The fixed half of a drone arm's fold joint. Datum: the fold station on the arm's axis, x outward, y toward the folding side.

- Inner tube: 30 mm square, 10 mm corners, ending at x = -8. Rivets of 3.2 mm through all four sides at -47 and -21.5; 10 mm plugs above and below at -34.
- Moving half: a knuckle 30 mm high on a vertical pivot at (0, 20), in 6.9 mm bushes. It swings 112°.
- Open, the 30 mm round outer tube lies in line with the inner one.
- A sleeve locks both halves: M42 × 3 thread from x = 14 to 29, then a cone from 19 mm radius at 35 to 17.5 at 46.
- A clip for the neighbouring arm: vertical M3 bolt at (2, -31), cheeks 26 mm apart.
- A lead crosses the joint in a rubber bung for a 22 mm hole, 3.8 mm panel.
- Bending from lift: 43 N m. Outdoors.
- 30,000 a year.

Lift bends the joint upward, across the pivot's line, so the tube should rest in something solid and the pivot only guide it. The outer end is therefore a half-round cradle with about 4 mm of wall. It carries half of the thread and cone, and the locking sleeve closes on it.

One moulding in 30% glass-filled nylon holds all these shapes. It parts through the tube's axis, with one slide for the socket and one for the cradle's throat.

The socket is 46 mm deep with about 3 mm of wall. Its drafted sides would leave the tube loose, so an 8 mm wide land on each flat gives a push fit, and eight rivets hold it.

Two lugs, 6 mm thick at the pivot, stand above and below the knuckle with 0.5 mm of play each. Fan-shaped pockets and deeper cores keep the lugs and the body behind them from becoming thick lumps. A nose on the other side takes the clip. Pivot and rivet holes are finished in a jig, since they set the arm's line.

The model, in build123d:

```python
"""Inner hinge."""

import math
from build123d import *

FOLD_OFF = 20
DRAFT, CORE_DRAFT, CAST_DRAFT = 1, 0.6, 3
M3_CLEAR = 3.4
CABLE_WAY = 22
BUNG_WALL = 3.8
INNER_AF = 30
INNER_CORNER = 10
INNER_END = -8
OUTER_D = 30
SOCKET_MOUTH, SOCKET_AF, SOCKET_BAND = -54, 36.6, (3, 0.6)
SOCKET_PLAY, LAND_W, LAND_RAMP = 0.15, 8, 3  # the inner tube is a push fit between four lands, and clear of the drafted wall beside them
THROAT_X = -0.2
RIVETS_AT, RIVET_HOLE, PLUG_AT, PLUG_HOLE = (-47, -21.5), 3.3, -34, 10
YOKE = [(7, -24), (7, 28), (-16, 28), (-16, 11), (-3, -2), (-3, -24)]
YOKE_POCKETS = [[(-14, 26), (-14, 21.5), (-7, 21.5), (-5.5, 26)], [(-14, 19.5), (-14, 12), (-12.5, 10.5), (-6, 16.5), (-7, 19.5)],
                [(-11, 9), (-6, 4), (-2.5, 13.5), (-4.7, 15)], [(-4.4, 2.4), (-2, 0), (4.5, 0), (4.5, 14.5), (-0.6, 13)]]
YOKE_CORES = [(2, -27, -18.5, 1.2), (2, -17, -11.5, 12.5), (2, -9, -3, 17.5), (-11.6, 13, 16, 15), (-6, 8, 11, 15)]  # x, from y, to y, height of the floor
LUG_IN, LUG_OUT = 15.3, 21.5
KNUCKLE_D = 11
KNUCKLE_HALF = 15
LUG_BORE = 7
SHELL_R, CONE_FROM, CONE_TO, CONE_R, SHELL_END, SPLIT = 19, 35, 46, 17.5, 52, 0.25
THREAD_D = 42
THREAD_PITCH = 3
THREAD_FROM = 14
THREAD_TURNS = 5
CLIP_BOLT_AT, CLIP_NOSE_HALF = (2, -31), 13


def tan(angle):
    return math.tan(math.radians(angle))


def rounds(points, d, start, end, draft=0, mode=Mode.ADD, plane=Plane.XY):
    """Round bosses, d across at start and narrowing toward end."""
    narrow = d / 2 - abs(end - start) * tan(draft)
    axes = [Plane(plane.from_local_coords((x, y, start)), z_dir=plane.z_dir * (end - start)) for x, y in points]
    add([Solid.make_cone(d / 2, narrow, abs(end - start), axis) if draft else Solid.make_cylinder(d / 2, abs(end - start), axis) for axis in axes], mode=mode)


def holes(points, d, start, end, draft=0, plane=Plane.XY):
    rounds(points, d, start, end, draft, Mode.SUBTRACT, plane)


def drafted(sketch, start, end, draft=DRAFT, mode=Mode.ADD):
    """Extrudes a plan from one height to another, narrowing as it goes."""
    solids = [Solid.extrude_taper(face, (0, 0, abs(end - start)), draft) for face in sketch.faces()]
    add([Pos(0, 0, start) * (solid if end > start else solid.mirror(Plane.XY)) for solid in solids], mode=mode)


def crowned(x0, x1, y0, y1, half, draft=DRAFT):
    """A block that narrows both ways from the parting plane z = 0."""
    with BuildPart() as block:
        with BuildSketch():
            with Locations(((x0 + x1) / 2, (y0 + y1) / 2)):
                Rectangle(x1 - x0, y1 - y0)
        extrude(amount=half, taper=draft)
        mirror(about=Plane.XY)
    return block.part


def rivet_holes(station):
    """Cross holes for the eight rivets and the two plugs of a fold joint."""
    for plane in (Plane.XY, Plane.XZ):
        holes([(station + x, 0) for x in RIVETS_AT], RIVET_HOLE, -SOCKET_AF, SOCKET_AF, plane=plane)
    holes([(station + PLUG_AT, 0)], PLUG_HOLE, -SOCKET_AF, SOCKET_AF)


def threaded_half(side, start, end):
    """Half of the split screw that the lock sleeve draws together: side -1 is the cradle, side 1 the shell on the tube."""
    with BuildPart() as half:
        with BuildSketch():
            Polygon((start - 1, 0), (start - 1, side * SHELL_R), (CONE_FROM, side * SHELL_R), (CONE_TO, side * CONE_R),
                    (SHELL_END + 1, side * (CONE_R - 0.6)), (SHELL_END + 1, 0), align=None)
        revolve(axis=Axis.X)
        for turn in range(THREAD_TURNS):
            x = THREAD_FROM + THREAD_PITCH * (turn + (side > 0) / 2)
            lie = Plane((x, 0, 0), x_dir=(0, 0, -side), z_dir=(1, 0, 0))
            path = lie * Edge.make_helix(THREAD_PITCH, THREAD_PITCH / 2, SHELL_R)
            with BuildSketch(Plane(lie.location * Plane.XZ.location)):
                Polygon((SHELL_R - 0.2, -1.4), (THREAD_D / 2 - 0.2, -0.25), (THREAD_D / 2 - 0.2, 0.25), (SHELL_R - 0.2, 1.4), align=None)
            sweep(path=path, is_frenet=True)
        add(crowned(start, end, -THREAD_D, THREAD_D, THREAD_D), mode=Mode.INTERSECT)
        split(bisect_by=Plane((0, side * SPLIT, 0), z_dir=(0, side, 0)))
    return half.part


def hinge_throat():
    """The room between the lugs and in the cradle, open toward the side that the arm folds to."""
    with BuildPart() as throat:
        back = -KNUCKLE_D / 2 - 0.6
        with BuildSketch(Plane.XY.offset(-LUG_OUT)):
            Polygon((THROAT_X, -OUTER_D), (60, -OUTER_D), (60, 50), (-19, 50), (-18, SOCKET_AF / 2 + 0.2), (back - 0.2, SOCKET_AF / 2 + 0.2),
                    (back, FOLD_OFF - 3), (-3, FOLD_OFF + back), (-0.8, FOLD_OFF + back), align=None)
        extrude(amount=2 * LUG_OUT)
        with BuildSketch(Plane.YZ.offset(-20)):
            Circle(OUTER_D / 2 + 0.05)
            Polygon((-SPLIT, -LUG_IN), (50, -LUG_IN - 50 * tan(CORE_DRAFT)), (50, LUG_IN + 50 * tan(CORE_DRAFT)), (-SPLIT, LUG_IN), align=None)
        extrude(amount=80, mode=Mode.INTERSECT)
    return throat.part


def hinge_socket():
    """The room for the inner tube, with a land on each flat and a ramp onto it, and the bung's seat behind it."""
    half, mouth = INNER_AF / 2, SOCKET_MOUTH - 0.5
    with BuildPart() as socket:
        for x in (INNER_END, mouth):
            play = SOCKET_PLAY + (INNER_END - x) * tan(CORE_DRAFT)
            with BuildSketch(Plane.YZ.offset(x)):
                RectangleRounded(INNER_AF + 2 * play, INNER_AF + 2 * play, INNER_CORNER + play)
        loft()
        with BuildSketch([Plane.XY.rotated((a, 0, 0)) for a in (0, 90, 180, 270)]):
            Polygon((INNER_END, half), (mouth + LAND_RAMP, half), (mouth, half + 1), (INNER_END, half + 1), align=None)
        extrude(amount=LAND_W / 2, both=True, mode=Mode.SUBTRACT)
        with BuildSketch(Plane.YZ.offset(INNER_END)):
            RectangleRounded(INNER_AF - 3, INNER_AF - 3, INNER_CORNER - 1.5)
        extrude(amount=THROAT_X - BUNG_WALL - INNER_END, taper=CAST_DRAFT)
        rounds([(0, 0)], CABLE_WAY, THROAT_X - BUNG_WALL, 0, DRAFT, plane=Plane.YZ)
    return socket.part


def socket_band():
    """The raised rim round the socket's mouth."""
    width, rise = SOCKET_BAND
    half = SOCKET_AF / 2 + rise
    with BuildPart() as band:
        with BuildSketch(Plane.YZ.offset(SOCKET_MOUTH)):
            RectangleRounded(2 * half + 0.2, 2 * half, INNER_CORNER + 3 + rise)
        extrude(amount=2 * width, both=True)
        add(crowned(SOCKET_MOUTH, SOCKET_MOUTH + width, -half, half, LUG_OUT), mode=Mode.INTERSECT)
    return band.part


def inner_hinge_moulding():
    with BuildPart() as hinge:
        with BuildSketch(Plane.YZ.offset(SOCKET_MOUTH - 1)):
            RectangleRounded(SOCKET_AF + 0.2, SOCKET_AF, INNER_CORNER + 3)
        extrude(amount=-SOCKET_MOUTH)
        add(crowned(SOCKET_MOUTH, -2, -SOCKET_AF / 2, SOCKET_AF / 2, LUG_OUT), mode=Mode.INTERSECT)
        add(socket_band())
        add(threaded_half(-1, 0, CONE_TO))
        with BuildSketch(mode=Mode.PRIVATE) as yoke:
            Polygon(*YOKE, align=None)
            fillet(yoke.vertices().group_by(Axis.Y)[-1], 4)
        with BuildSketch(mode=Mode.PRIVATE) as nose:  # carries the stowage clip
            with Locations((CLIP_BOLT_AT[0], CLIP_BOLT_AT[1] + 5)):
                SlotCenterToCenter(10, 8, rotation=90)
        with BuildSketch(mode=Mode.PRIVATE) as fan:
            for pocket in YOKE_POCKETS:
                Polygon(*pocket, align=None)
        for side in (1, -1):
            drafted(yoke.sketch, 0, side * LUG_OUT)
            drafted(nose.sketch, 0, side * CLIP_NOSE_HALF)
            drafted(fan.sketch, side * LUG_OUT, side * (LUG_OUT - 2.8), CAST_DRAFT, Mode.SUBTRACT)
            for x, start, end, floor in YOKE_CORES:
                core = Pos(x, (start + end) / 2) * Face.make_rect(4, end - start)
                drafted(core, side * LUG_OUT, side * floor, DRAFT, Mode.SUBTRACT)
            holes([CLIP_BOLT_AT], M3_CLEAR - 0.2, 0, side * CLIP_NOSE_HALF, -CORE_DRAFT)
            holes([(0, FOLD_OFF)], LUG_BORE - 0.6, side * LUG_OUT, side * KNUCKLE_HALF, DRAFT)
        add(hinge_throat(), mode=Mode.SUBTRACT)
        add(hinge_socket(), mode=Mode.SUBTRACT)
    return hinge.part


with BuildPart() as hinge:
    add(inner_hinge_moulding())
    holes([(0, FOLD_OFF)], LUG_BORE, -LUG_OUT, LUG_OUT)
    rivet_holes(0)

result = hinge.part
```
